The front half of a drone's camera body, which tilts between the arms of a yoke. Origin: where the tilt axis (x) crosses the roll axis; y aft, z up. The camera looks toward -y.

- Yoke: inner faces x ±12.5, web 10.7 mm behind the axis. Tilt is 100° down and 70° up.
- Camera: lens axis x -3.2. M8 lens with its rim at y -11.3, sensor board 10 mm square at y -2.5 to -3.4; 0.4 W.
- Window: glass, 12.4 mm across, with a rim 0.9 mm thick.
- Bearing: 7 mm across, x -8.4 to -11.4.
- Motor's turning shell: 13.6 mm across, from x 6.8 outward; it drives the camera with 2 mN m.
- Rear half: meets this one at y 0, with 1.6 mm holes at x 4.2, z ±3.2.

All that tilts weighs about 7 g. Dry air, 0 to 40 °C; 60,000 a year.

Splitting the body on the tilt axis settles the assembly: bearing and motor are laid into open half seats, the camera is pushed into its hole from behind, and the rear half closes over them. This half is moulded in PC-ABS and drawn along the line of sight, with walls of about 1.1 mm. Much thicker places would sink on the visible front, so four are cored from the seam's side. A solid block under the bearing's seat would be 3.7 mm thick; the bearing lies instead on the end wall and on a rib 0.8 mm wide, from x -10.2 to -9.4. Holes 5.6 mm deep would do for the screws, but leave the bosses with feet of 3.3 mm; they are 7.8 mm deep, and leave 1.2 to 1.5 mm. A solid ledge under the motor's shell would be 2.5 mm thick; two ribs 0.8 mm wide, which run out from the screw bosses, carry the shell's inner end, and the end wall its outer one. A recess of 9.8 mm behind the lens's hole would leave a ring of 2.3 mm round the lens; at 12 mm across it leaves 1.3 mm.

It is half a drum of 9.7 mm radius, which turns 1 mm clear of the yoke's web, and 24.2 mm long, which leaves 0.4 mm at each arm. The seats are 7.1 mm for the bearing and 13.7 mm for the motor's shell, 0.1 mm over each. Seats so loose hold nothing by themselves, so the shell and the bearing's outer ring are glued into this half, as are the camera and the window. At the shell's radius of 6.8 mm, the motor's 2 mN m puts only 0.3 N on the glue.

A round boss, 14.4 mm across, reaches to y -12.4. Its front has a seat for the window, 12.5 mm across and 1 mm deep, so the glass's rim lies just below the edge. An 8.1 mm hole behind it takes the lens. The boss stands off centre with the lens, because the motor fills the other end.

Two cored bosses take the screws from the rear half. Seven narrow slots above and seven below let the camera's heat out.

CAD program (FreeCAD, mm):

```python
"""Barrel front."""

import FreeCAD as App
import Part
from FreeCAD import Vector

LEAN = 0.012  # draft of tall faces, mm a mm (0.7 degrees)
PILOT_14, BOSS_14 = 1.1, 3.2  # for 1.4 thread-forming screws
BARREL, BARREL_END, BARREL_CHAMFER, LENS_X, LENS_BOSS, LENS_FRONT = 9.7, 12.1, 0.3, -3.2, 14.4, 12.4
BEARING_X = -8.4  # the pitch bearing's inner face
BARREL_VENTS, BARREL_SCREWS = (7, 2.7, 1.2), (4.2, 3.2)  # count, pitch, middle x; screws' x and z
PITCH_MOTOR = 13.6
PITCH_END = 6.8


def oblong(width, length, x, y, z):
    """A rectangle across the y axis, with its middle at x, y, z."""
    corners = [Vector(x + a * width / 2, y, z + b * length / 2) for a, b in ((1, -1), (1, 1), (-1, 1), (-1, -1))]
    return Part.makePolygon(corners + corners[:1])


def tapered(width, length, x, z, y0, y1, inset=0.0, lean=LEAN):
    """The oblong at y0, drawn to y1; it narrows on the way, or widens with a negative lean."""
    end = inset + lean * abs(y1 - y0)
    return Part.makeLoft([
        oblong(width - 2 * inset, length - 2 * inset, x, y0, z),
        oblong(width - 2 * end, length - 2 * end, x, y1, z),
    ], True, True)


def cone(start, end, d0, d1):
    start = Vector(*start)
    way = Vector(*end) - start
    if d0 == d1:
        return Part.makeCylinder(d0 / 2, way.Length, start, way)
    return Part.makeCone(d0 / 2, d1 / 2, way.Length, start, way)


def pilot(x, z, depth, d):
    """A cored hole for a thread-forming screw, with its lead-in at the seam."""
    core = cone((x, 0, z), (x, -depth, z), d + 0.05, d + 0.05 - 2 * 0.009 * depth)
    return core.fuse(cone((x, 0, z), (x, -0.35, z), d + 0.6, d - 0.1))


def barrel_form(wall=0.0):
    """The front half of the camera's barrel, or the room in it."""
    r, edge = BARREL - wall, 14 if wall else BARREL_END - BARREL_CHAMFER
    drum = cone((-edge, 0, 0), (edge, 0, 0), 2 * r, 2 * r)
    tip = cone((edge, 0, 0), (edge + 1, 0, 0), 2 * r, 2 * r - 2)
    drum = drum.fuse([tip, tip.mirror(Vector(0, 0, 0), Vector(1, 0, 0))])
    return drum.common(tapered(2 * BARREL_END, 30, 0, 0, 1 if wall else 0, -12, wall * 0.95, 0.01))


def barrel_vents():
    """The slots across the seam on top, and those below."""
    count, pitch, middle = BARREL_VENTS
    spots = [middle + (k - count // 2) * pitch for k in range(count)]
    upper = [tapered(1.1, 4, x, 9.55, -2.8, 0.5, 0, -LEAN) for x in spots]
    lower = [tapered(1.1, 4, x, -9.55, -1.8, -12, 0, -LEAN) for x in spots]
    return upper, lower


def barrel_screw_spots():
    return [(BARREL_SCREWS[0], z) for z in (BARREL_SCREWS[1], -BARREL_SCREWS[1])]


def barrel_recess():
    """Sunk in from outside: the seat of the cover glass."""
    return cone((LENS_X, -LENS_FRONT + 1, 0), (LENS_X, -LENS_FRONT - 1, 0), LENS_BOSS - 1.9, LENS_BOSS - 1.8)


def lens_room():
    """Wide enough to leave the ring round the lens about as thick as the other walls."""
    return cone((LENS_X, -LENS_FRONT + 2.1, 0), (LENS_X, -5, 0), 12, 12.2)


def barrel_bores():
    """Seats of the pitch bearing (683) and of the pitch motor's bell."""
    bell = cone((6, 0, 0), (15, 0, 0), PITCH_MOTOR + 0.1, PITCH_MOTOR + 0.1)
    bell = bell.common(tapered(20, 30, PITCH_END + 9.88, 0, 1, -10))
    return [cone((-15, 0, 0), (BEARING_X + 0.6, 0, 0), 7.1, 7.1), cone((-15, 0, 0), (-7, 0, 0), 5.4, 5.4), bell]


def rib(x0, x1, height, z=0):
    return tapered(x1 - x0, height, (x0 + x1) / 2, z, 0, -12, 0, -0.009)


def boss(x, z):
    """A screw boss, with the seam of its surface on the +x side, inside the rib."""
    upright = Part.makeCone(BOSS_14 / 2, (BOSS_14 + 0.25) / 2, 12, Vector(x, z, 0))
    return upright.rotated(Vector(0, 0, 0), Vector(1, 0, 0), 90)


inside = barrel_form(0.5)
half = barrel_form()
half = half.fuse(cone((LENS_X, -LENS_FRONT, 0), (LENS_X, -6, 0), LENS_BOSS, LENS_BOSS + 0.4)).removeSplitter()
half = half.cut(barrel_form(1.1)).removeSplitter()

# Cradles and screw bosses. The front half's cradles are thin ribs, so that its visible face doesn't sink
cradles = [rib(BEARING_X - 1.8, BEARING_X - 1, 9.2)]
cradles += [rib(PITCH_END - 1.3, PITCH_END + 1.2, 0.8, z) for _, z in barrel_screw_spots()]
bosses = [boss(x, z) for x, z in barrel_screw_spots()]
half = half.fuse([s.common(inside) for s in cradles + bosses]).removeSplitter()

upper_vents, lower_vents = barrel_vents()
half = half.cut(barrel_bores() + upper_vents + lower_vents + [barrel_recess()]).removeSplitter()
half = half.cut([lens_room(), cone((LENS_X, -15, 0), (LENS_X, 0, 0), 8.1, 8.1)]).removeSplitter()
half = half.cut([pilot(x, z, 7.8, PILOT_14) for x, z in barrel_screw_spots()])  # deeper than the screws need, to core the bosses' feet

result = half.removeSplitter()
Part.show(result)
```
